A toy grab has one jaw that is moved only by a link. Datum: this jaw's pivot axis, jaw open; x outward, y up, z to the back from mid-width, all in mm.

- It swings on a 3 mm pin between ears 35.6 apart.
- The link is 7 wide, z -1 to 6, and comes in from the pivot side. Its eye, 4.8 across, sits at x 21.5, y -10.8 and turns about 25 degrees on a 2 mm steel pin.
- The link pulls or pushes with up to 70 N. With the jaw open, its line of force passes 6 below the pivot. Forced past open, the jaw lays its hub on the link, which is acetal and about 5 deep there.
- The link's pin must be held here and be removable for repair.
- The gripping edge is about 54 below the pivot and meets an equal jaw at x -29.5 after closing 38 degrees.
- A pull of 70 N at the edge is the aim.
- Total depth up to 60. Loose sand must drain, 5 mm gravel must not.
- 50,000 a year.

The link's 70 N enters inside the scoop, so that is where I add material. Two lugs, 2.3 mm thick, hang from the roof with 0.3 mm of play beside the link. On a 2 mm pin they see 70 / (2 x 2.3 x 2) = 7.6 MPa, which is light for ABS. A notch 7.4 mm wide lets the link in from the pivot side.

The pin runs from flange to flange, so it can be driven out again. A pad thickens the rear flange to about 2.2 mm round the pin's head end, where it is pressed in. The front flange guides the tip.

The jaw is moulded in ABS with 1.4 mm walls, opening toward the scoop's mouth. Slots 2.2 mm wide drain sand and lie along the same direction. Side slides form the pin holes and the 3.1 mm pivot bore.

Two arms of about 4.2 x 6.7 mm join scoop and hub. The hub turns freely on its pin, so against an outward pull at the edge only the link holds the jaw, on a lever of 6 mm when open. The link's 70 N hold 70 x 6 / 54 = 7.8 N at the edge. A pull of 70 N there needs 70 x 54 / 6 = 630 N in the link, so that aim is missed. The arms would then carry about 560 N to the pivot pin, or 560 / (2 x 4.2 x 6.7) = 10 MPa, but the lugs would see 630 / (2 x 2.3 x 2) = 68 MPa, and ABS yields at about 40. Forced past open, the hub lands on the link and eases its pull, but the link must then bend under up to 70 x 54 = 3780 N mm, or 3780 / (7 x 5 x 5 / 6) = 130 MPa, and acetal yields at about 65, so I don't count on that. To meet the aim, lugs, pin and link must be made for 630 N, and so must all that holds the link's far end, which gives only 70 N now.

CAD program (build123d, mm):

```python
"""Left jaw."""

from functools import cache
from math import atan2, cos, degrees, hypot, radians, sin, tan
from build123d import *

DRAFT = 1
LEAN = tan(radians(DRAFT))
ON_BASE = (Align.CENTER, Align.CENTER, Align.MIN)


def polar(origin, radius, angle):
    return origin[0] + radius * cos(radians(angle)), origin[1] + radius * sin(radians(angle))


PIVOT_D = 3
PIVOT_PLAY = 0.1
JAW_HALF, JAW_WALL = 25.6, 1.4
JAW_PULL = 20
JAW_MOUTH, JAW_SHOULDER, JAW_KNEE = (9.4, -5.5), (21.4, -2.3), (13.8, -16.8)
JAW_LIP, JAW_TIP, JAW_HEEL = (4.4, -50.7), (4.4, -53.7), (6.1, -53.9)
JAW_CROWN, JAW_BACK_R = (29.4, -13.4), 15
JAW_KNEE_R, JAW_CORNER = 5, 0.4
BLADE_ROOT, BLADE_INSIDE = 24, (9.7, -41.9)  # the back thickens from this far below the crown, to clear the groove
JAW_GROOVE = [(15.6, -38.8), (12, -41.2), (11, -43), (12.8, -45)]
ARM_OUTLINE = [(0, -4.9), (7, -4.8), (10, -6.9), (20, -4), (20, -3.2), (12.2, 1.7), (0, 2.1)]
ARM_INSIDE, ARM_OUTSIDE, ARM_BLEND, ARM_FILLET = 13, 17.4, 5, 1.6
HUB_R = 5
COLLAR_D = 7.5
COLLAR_HALF = 17.6
ROOF, ROOF_FROM = 3.2, 13.5  # the scoop's roof is thicker from each arm to its flange
SOCKET_HALF, SOCKET_FLOOR = 2.7, 2.9
HUB_POCKET_HALF, HUB_POCKETS = 2.4, [(-12.4, -7.1), (-5.6, -0.2), (8.1, 12.4)]
GRILLE_SLOT, GRILLE_FIRST, GRILLE_PITCH, GRILLE_COUNT = 2.2, 10.2, 3.8, 4
GRILLE_ROWS = [(-20.5, -13, 21), (-28.5, -22.3, 21), (-37, -30.3, 15)]  # lower end, upper end, reach along the mould's pull
GRILLE_CORE = 15
RUN_PLAY = 0.2
LINK_FRONT = 1
LINK_WIDTH = 7
LINK_PIN_D = 2
LINK_HEAD_D = 3.6
LINK_HEAD_SEAT = 25.1
LINK_TIP_PRESS = 0.03
LINK_NECK_D, LINK_NECK = 2.4, 2.2  # knurled, under the head; a pad inside the rear flange takes its whole length
LUG_HOLE_PLAY = 0.05
LEFT_PIN = (21.5, -10.8)
LUG, LUG_R, LUG_PLAY, LUG_NOTCH = 2.3, 3.2, 0.3, 14
LUG_FACES = (-LINK_FRONT - LUG_PLAY, LINK_WIDTH - LINK_FRONT + LUG_PLAY)
SECTOR_BACK = 1.5
SECTOR_WIDTH = 5
FIT = 0.1
PRESS_ABS = 0.05


def outline(corners):
    """A face from (corner, radius) pairs."""
    with BuildSketch() as sketch:
        Polygon(*[corner for corner, _ in corners], align=None)
        for corner, radius in corners:
            if radius:
                fillet(sketch.vertices().sort_by_distance((*corner, 0))[0], radius)
    face = sketch.face()
    return face if face.normal_at().Z > 0 else -face


def rectangle(low, high, radius=0.0):
    (x0, x1), (y0, y1) = sorted((low[0], high[0])), sorted((low[1], high[1]))
    return outline([(corner, radius) for corner in [(x0, y0), (x1, y0), (x1, y1), (x0, y1)]])


def grown(face, amount):
    wire = face.outer_wire().offset_2d(amount, kind=Kind.INTERSECTION)
    result = Face(wire)
    return result if result.normal_at().Z > 0 else -result


def drafted(face, top, base=0.0, edge=0.0):
    """A prism that has the given face at z = top, its edge rounded, and widens by the draft down to z = base."""
    with BuildPart() as prism:
        extrude(Pos(0, 0, base) * grown(face, (top - base) * LEAN), amount=top - base, taper=DRAFT)
        if edge:
            fillet(prism.faces().sort_by(Axis.Z)[-1].edges(), edge)
    return prism.part


def bore(at, d, start, end):
    with BuildPart() as rod:
        with Locations((*at, min(start, end))):
            Cylinder(d / 2, abs(end - start), align=ON_BASE)
    return rod.part


def turned(profile, axis=Axis.Z, plane=Plane.XZ):
    """A body of revolution from (radius, height) points."""
    with BuildPart() as body:
        with BuildSketch(plane):
            Polygon(*profile, align=None)
        revolve(axis=axis)
    return body.part


AS_OPEN = Rot(0, 0, -JAW_PULL)


def jaw_point(point):
    x, y, *_ = point
    return polar((0, 0), hypot(x, y), degrees(atan2(y, x)) - JAW_PULL)


def slab(low, high, lean):
    """All between z = low and z = high at x = 0; it thins toward +x by lean on each face."""
    reach = 70
    with BuildPart() as body:
        with BuildSketch(Plane.XZ):
            Polygon((-reach / 2, low - lean * reach / 2), (reach / 2, low + lean * reach / 2), (reach / 2, high - lean * reach / 2), (-reach / 2, high + lean * reach / 2), align=None)
        extrude(amount=reach, both=True)
    return body.part


def along_pull(face, start, end):
    """A drafted core along +x; the face lies in (y, z) and is the core's section at x = end."""
    return Plane.YZ * drafted(face, end, start)


def arm_outline():
    return AS_OPEN * outline([(corner, ARM_BLEND if corner in (ARM_OUTLINE[1], ARM_OUTLINE[5]) else 0) for corner in ARM_OUTLINE])


def arm_fillets():
    """Each arm runs out into the roof of the scoop, toward the flange."""
    mouth, shoulder = Vector(*jaw_point(JAW_MOUTH)), Vector(*jaw_point(JAW_SHOULDER))
    foot, root = ARM_OUTSIDE + ARM_FILLET, ARM_OUTSIDE - 0.5
    with BuildPart() as fillets:
        with BuildSketch(Plane(mouth, x_dir=(0, 0, -1), z_dir=shoulder - mouth).offset(JAW_CORNER)):
            with BuildLine():
                foot_line = Polyline((root, ARM_FILLET), (root, -0.5), (foot, -0.5), (foot, -0.02))
                RadiusArc(foot_line @ 1, foot_line @ 0, 2 * ARM_FILLET)
            make_face()
        extrude(amount=(shoulder - mouth).length - JAW_CORNER)
        mirror(about=Plane.XY)
        extrude(arm_outline(), amount=JAW_HALF, both=True, mode=Mode.INTERSECT)
    return fillets.part


@cache
def jaw_skin():
    """Scoop, arms and hub as one solid."""
    side = [(JAW_MOUTH, 0), (JAW_KNEE, JAW_KNEE_R), (JAW_LIP, 0), (JAW_TIP, JAW_CORNER), (JAW_HEEL, JAW_CORNER), (JAW_CROWN, JAW_BACK_R), (JAW_SHOULDER, 1)]
    with BuildPart() as arms:
        extrude(arm_outline(), amount=JAW_HALF, both=True)
        add(slab(-ARM_INSIDE, ARM_INSIDE, -LEAN), mode=Mode.SUBTRACT)
        Cylinder(HUB_R, 2 * JAW_HALF)
        add(slab(-ARM_OUTSIDE, ARM_OUTSIDE, LEAN), mode=Mode.INTERSECT)
        add(slab(-ARM_OUTSIDE, ARM_OUTSIDE, -LEAN), mode=Mode.INTERSECT)
        Cylinder(COLLAR_D / 2, 2 * COLLAR_HALF)
    with BuildPart() as skin:
        extrude(AS_OPEN * outline(side), amount=JAW_HALF + 1, both=True)
        add(slab(-JAW_HALF, JAW_HALF, LEAN), mode=Mode.INTERSECT)
        extrude(AS_OPEN * outline([(corner, 0.8 if corner in JAW_GROOVE[1:3] else 0) for corner in JAW_GROOVE]), amount=JAW_HALF + 1, both=True, mode=Mode.SUBTRACT)
        add([arms.part, arm_fillets()])
    return skin.part


def scoop_room():
    """The hollow of the scoop; its back thickens toward the blade."""
    (mouth, shoulder, crown), far = (Vector(*p) for p in (JAW_MOUTH, JAW_SHOULDER, JAW_CROWN)), 20
    roof, upper, lower = (shoulder - mouth).normalized(), (crown - shoulder).normalized(), (Vector(*JAW_HEEL) - crown).normalized()
    inset = lambda corner, a, b: corner + (b - a) * (JAW_WALL / abs(a.cross(b).Z))
    shoulder, crown = inset(shoulder, roof, upper), inset(crown, upper, lower)
    ends = [shoulder - roof * far, shoulder, crown, crown + lower * BLADE_ROOT, Vector(*BLADE_INSIDE), Vector(*JAW_LIP), Vector(*JAW_LIP) - Vector(far / 2, 0)]
    with BuildPart() as room:
        extrude(AS_OPEN * outline([((p.X, p.Y), r) for p, r in zip(ends, (0, 0.6, JAW_BACK_R - JAW_WALL, JAW_BACK_R, JAW_BACK_R, 0, 0))]), amount=JAW_HALF, both=True)
        add(slab(JAW_WALL - JAW_HALF, JAW_HALF - JAW_WALL, LEAN), mode=Mode.INTERSECT)
        with BuildPart(mode=Mode.SUBTRACT):
            down = Vector(roof.Y, -roof.X) * ROOF
            strip = [mouth - roof * far, mouth + roof * far, mouth + roof * far + down, mouth - roof * far + down]
            extrude(AS_OPEN * outline([((p.X, p.Y), 0) for p in strip]), amount=JAW_HALF, both=True)
            add(slab(-ROOF_FROM, ROOF_FROM, LEAN), mode=Mode.SUBTRACT)
    return room.part


@cache
def jaw():
    """What both jaws share: the slotted scoop on its cored hub."""
    columns = [way * (GRILLE_FIRST + k * GRILLE_PITCH) for k in range(GRILLE_COUNT) for way in (1, -1)]
    with BuildPart() as part:
        add(jaw_skin())
        add(scoop_room(), mode=Mode.SUBTRACT)
        for low, high, reach in GRILLE_ROWS:
            slot = along_pull(rectangle((low, -GRILLE_SLOT / 2), (high, GRILLE_SLOT / 2)), reach - GRILLE_CORE, reach)
            with Locations(*[(0, 0, z) for z in columns]):
                add(slot, mode=Mode.SUBTRACT)
        Cylinder((PIVOT_D + PIVOT_PLAY) / 2, 2 * COLLAR_HALF, mode=Mode.SUBTRACT)
        chamfer([e for e in part.edges().filter_by(GeomType.CIRCLE) if e.radius < PIVOT_D and abs(e.center().Z) > ARM_OUTSIDE], 0.3)
        for start, end in HUB_POCKETS:
            add(along_pull(rectangle((-HUB_POCKET_HALF, start), (HUB_POCKET_HALF, end), 0.5), -HUB_R - 1, SOCKET_FLOOR), mode=Mode.SUBTRACT)
    return part.part


def hub_socket():
    return along_pull(rectangle((-SOCKET_HALF, SECTOR_BACK - FIT / 2), (SOCKET_HALF, SECTOR_BACK + SECTOR_WIDTH + FIT / 2)), -HUB_R - 1, SOCKET_FLOOR)


def link_pin_holes(start):
    """From z = start the pin slides through the rear flange and both lugs; its knurled neck is pressed into the rear flange, and its tip sits tight in the front one."""
    seat, slack, end = LINK_HEAD_D / 2 + RUN_PLAY, (LINK_PIN_D + LUG_HOLE_PLAY) / 2, LUG_FACES[0] - LUG - 0.3
    grip, step = (LINK_NECK_D - PRESS_ABS) / 2, LINK_HEAD_SEAT - LINK_NECK - 1
    rear = turned([(0, start), (seat, start), (seat, LINK_HEAD_SEAT), (grip + 0.2, LINK_HEAD_SEAT), (grip, LINK_HEAD_SEAT - 0.2), (grip, step), (slack, step), (slack, end), (0, end)])
    return Pos(*jaw_point(LEFT_PIN)) * rear, bore(jaw_point(LEFT_PIN), LINK_PIN_D - LINK_TIP_PRESS, -start, 2 * JAW_WALL - JAW_HALF)


@cache
def make_left_jaw():
    """Its z points to the back. It is drawn about the pivot, turned 20 degrees from open toward shut, so that the mould opens along x. Two lugs under the roof of the scoop take the link; a pad of their outline thickens the rear flange round its pin."""
    pin = jaw_point(LEFT_PIN)
    near, far = LUG_FACES
    roof = jaw_point(JAW_SHOULDER)[1]
    with BuildPart() as lugs:
        back = pin[0] + 2 * LUG_R
        extrude(outline([((pin[0] - LUG_R, roof), 0), ((pin[0] - LUG_R, pin[1] - LUG_R), LUG_R), ((back, pin[1] - LUG_R - 0.5), 0), ((back, roof), 0)]), amount=JAW_HALF, both=True)
        for low, high in ((-JAW_HALF - 1, near - LUG), (near, far), (far + LUG, LINK_HEAD_SEAT - LINK_NECK)):
            add(Pos(pin[0], 0) * slab(low, high, LEAN), mode=Mode.SUBTRACT)
        add(scoop_room(), mode=Mode.INTERSECT)
    with BuildPart() as left:
        add(jaw())
        add(hub_socket(), mode=Mode.SUBTRACT)
        add(lugs.part)
        add(along_pull(rectangle((roof - LUG_R, near + 0.1), (roof + LUG_R, far - 0.1)), HUB_R, LUG_NOTCH), mode=Mode.SUBTRACT)
        add(list(link_pin_holes(JAW_HALF + 1)), mode=Mode.SUBTRACT)
    return left.part


result = make_left_jaw()
```
